- Covers a gripper's gear case and holds the upper bearings of both finger pivots.
- Datum: the case's rim, midway between the pivots; x points to the fingertips.
- Pivots: 10 mm pins at (0, ±27), in bearings of 10 × 19 × 5 mm that start at the rim. They must line up with bearings in the case below.
- The pins pass through to the fingers, which sweep 8 mm above the rim.
- In the rim: M3 threads at (-23, ±24) and (27.5, ±18). Two 3 mm dowels at (-24.5, 11) and (28, -11) stand out by 3 mm.
- The rim's outline: x from -28 to 33, with corners at (-28, ±27), (±11, ±41) and (33, ±22). A raised block adjoins it at x = -28.
- Each bearing takes up to 0.7 kN radially.
- One per robot, 300 a year.

If the upper bearings sat out of line with the lower ones, the fingers would bind. Screws can't set that, so the two dowels do. Bearing seats and dowel holes are milled in one set-up, which makes their spacing independent of the outline.

The room allows less than 8 mm, and the bearing takes 5. At 7 mm the lid leaves 1 mm under the fingers and a 2 mm floor over each bearing. A 0.6 mm relief, 15 mm across, keeps the turning inner ring off that floor. An 11 mm hole lets the pin through with 0.5 mm all round.

Screw heads would foul the fingers, so the four M3 holes are countersunk. The outline follows the rim, except for 0.2 mm of play at the raised block, so that the dowels alone decide the position.

The material is 6061. A seat under 0.7 kN bears 700 / (19 × 5) = 7 MPa.

The model, in CadQuery:

```python
"""Gripper lid. The case's rim lies at z = 73, not at 0; x and y are as in the brief."""

import cadquery as cq


def both(v, about=0):
    return (about - v, about + v)


GRIP_Z, GRIP_HALF, GRIP_LID_T, PIVOT_Y = 60, 20, 7, 27
GRIP_X, GRIP_BLOCK_X = (-55, 33), -28
GRIP_OUTLINE = [(GRIP_BLOCK_X, 27), (-11, 41), (11, 41), (GRIP_X[1], 22)]
GRIP_LID_SCREWS = [(x, s * y) for x, y in ((-23, 24), (27.5, 18)) for s in (1, -1)]
GRIP_DOWELS = [(-24.5, 11), (28, -11)]
CLEAR = {2: 2.4, 3: 3.4, 4: 4.5, 5: 5.5, 6: 6.6, 8: 9}
TIGHT = 0.012
PINNED = 0.02


def dowel_holes(body, points, d, depth):
    """Blind and reamed, drilled 1 deeper."""
    drilled = round(20 * (d - 0.25)) / 20
    return (
        body.pushPoints(points).circle(d / 2).cutBlind(depth)
        .pushPoints(points).circle(drilled / 2).cutBlind(depth + 1)
    )


def countersink(body, points, m):
    """For ISO 10642 heads."""
    return body.pushPoints(points).cskHole(CLEAR[m], 2.25 * m, 90)


GRIP_TOP = GRIP_Z + GRIP_HALF - GRIP_LID_T


def mirrored(half):
    return half + [(x, -y) for x, y in half[::-1]]


def pivot_seats(body, pivots, mouth):
    """Blind seats for the 6800 bearings of the finger pins."""
    d = 19 - TIGHT
    return (
        body.pushPoints(pivots).circle(d / 2).cutBlind(5)
        .faces("<Z").edges("%CIRCLE").chamfer((mouth - d) / 2)
        .pushPoints(pivots).circle(15 / 2).cutBlind(5.6)
    )


def make_gripper_lid():
    underside = cq.Workplane("XY", origin=(0, 0, GRIP_TOP))
    top = cq.Workplane("XY", origin=(0, 0, GRIP_TOP + GRIP_LID_T))
    pivots = [(0, y) for y in both(PIVOT_Y)]

    outline = mirrored([(GRIP_BLOCK_X + 0.2, GRIP_OUTLINE[0][1]), *GRIP_OUTLINE[1:]])
    lid = underside.polyline(outline).close().extrude(GRIP_LID_T)
    lid = pivot_seats(lid.copyWorkplane(underside), pivots, 19.6)
    lid = lid.copyWorkplane(underside).pushPoints(pivots).circle(11 / 2).cutBlind(GRIP_LID_T)
    lid = countersink(lid.copyWorkplane(top), GRIP_LID_SCREWS, 3)
    return dowel_holes(lid.copyWorkplane(underside), GRIP_DOWELS, 3 + PINNED, 3.5)


result = make_gripper_lid()
```
